- Joins a leg of a robot's push handle to its pivot; the same part serves left and right.
- Datum: where the leg's axis (z, up) crosses the pivot's axis (x, outward).
- Leg: steel tube, 31.75 mm, its end at z 35.
- Pivot: a bronze bush of 16 mm along x. On the right, its outer end, at x 20.3, takes the clamping force, which mustn't reach this part. On the left it ends at 19.8, and a 20 mm washer at x 20 presses this part inward with 1.5 kN, for friction.
- Inner side: a 32 mm hub with two dogs, 8 mm wide, that must turn with this part. On the left its shoulder is at x -22 and the dogs reach to -17. On the right these are at -24.5 and -16.2, and the hub slides 2.5 mm deeper to unlock.
- Load: 122 N at a grip 606 mm above the pivot. One sleeve may have to take it all.
- In plain view, and handled.
- 30 a year.

The worst torque is 122 × 0.606 = 74 N m, passed on by the dogs. On the left, where they reach in less, they bear on about 8 x 5 mm each, between the 16 mm bore and the hub's rim, at a mean radius of 12 mm. That makes 3.1 kN on 40 mm², or 77 MPa, which 6061 stands easily.

The sleeve is a turned bar, 50 mm across and 152 long, bored to 32 mm for the tube. The socket is 90 mm deep, so the leg can hardly rock in it, and an M6 set screw from the inner side holds it.

Flats and cross holes are milled. The inner flat, at x -22, meets the left hub's shoulder. The outer one, at x 20, stays 0.3 mm short of the right bush, so the clamp presses on the bush alone. On the left it stands 0.2 mm proud and takes the washer. The dogs' slot is 8.5 mm deep, just more than the 8.3 mm that an unlocked hub needs.

The model, in FreeCAD:

```python
"""Handle sleeve. The flat at -x faces the hub."""

import FreeCAD as App
import Part
from FreeCAD import Vector

RIGHT = Vector(1, 0, 0)
LEFT = Vector(-1, 0, 0)
SLEEVE_D, SLEEVE_LOW, SLEEVE_TOP, SLEEVE_FLAT, SOCKET_Z, SLEEVE_SCREW_Z = 50, -27, 125, 22, 35, 75
HUB_D = 32
DOG_W = 8
WASHER_T = 2
BUSH_D = 16
SLOT_DEPTH = 8.5


def section(*points):
    """Half the section of a round piece, in (radius, z)."""
    corners = [Vector(r, 0, z) for r, z in points]
    return Part.Face(Part.makePolygon(corners + corners[:1]))


def make_sleeve_blank():
    r, socket = SLEEVE_D / 2, 16
    profile = section((0, SLEEVE_LOW), (r - 1, SLEEVE_LOW), (r, SLEEVE_LOW + 1), (r, SLEEVE_TOP - 1), (r - 1, SLEEVE_TOP), (socket + 1, SLEEVE_TOP), (socket, SLEEVE_TOP - 1),
                      (socket, SOCKET_Z), (0, SOCKET_Z))
    return profile.revolve(Vector(0, 0, 0), Vector(0, 0, 1), 360)


def make_slot():
    x, r, h = SLOT_DEPTH - SLEEVE_FLAT, (DOG_W + 0.1) / 2, HUB_D / 2
    a, b, c, d = Vector(x, -r, -h), Vector(x, -r, h), Vector(x, r, h), Vector(x, r, -h)
    wire = Part.Wire([
        Part.LineSegment(a, b).toShape(),
        Part.Arc(b, Vector(x, 0, h + r), c).toShape(),
        Part.LineSegment(c, d).toShape(),
        Part.Arc(d, Vector(x, 0, -h - r), a).toShape(),
    ])
    return Part.Face(wire).extrude(LEFT * (SLEEVE_D / 2))


blank = make_sleeve_blank()
sleeve = blank
for x in (-SLEEVE_FLAT - 10, SLEEVE_FLAT - WASHER_T):
    sleeve = sleeve.cut(Part.makeBox(10, SLEEVE_D, HUB_D + 2, Vector(x, -SLEEVE_D / 2, -HUB_D / 2 - 1)))
sleeve = sleeve.cut(make_slot())  # slot for the hub's dogs
sleeve = sleeve.cut(Part.makeCylinder(BUSH_D / 2, 2 * SLEEVE_FLAT - WASHER_T, Vector(SLEEVE_FLAT - WASHER_T, 0, 0), LEFT))
sleeve = sleeve.cut(Part.makeCylinder(6 / 2, 10, Vector(-SLEEVE_D / 2, 0, SLEEVE_SCREW_Z), RIGHT))

result = sleeve.removeSplitter()
Part.show(result)
```
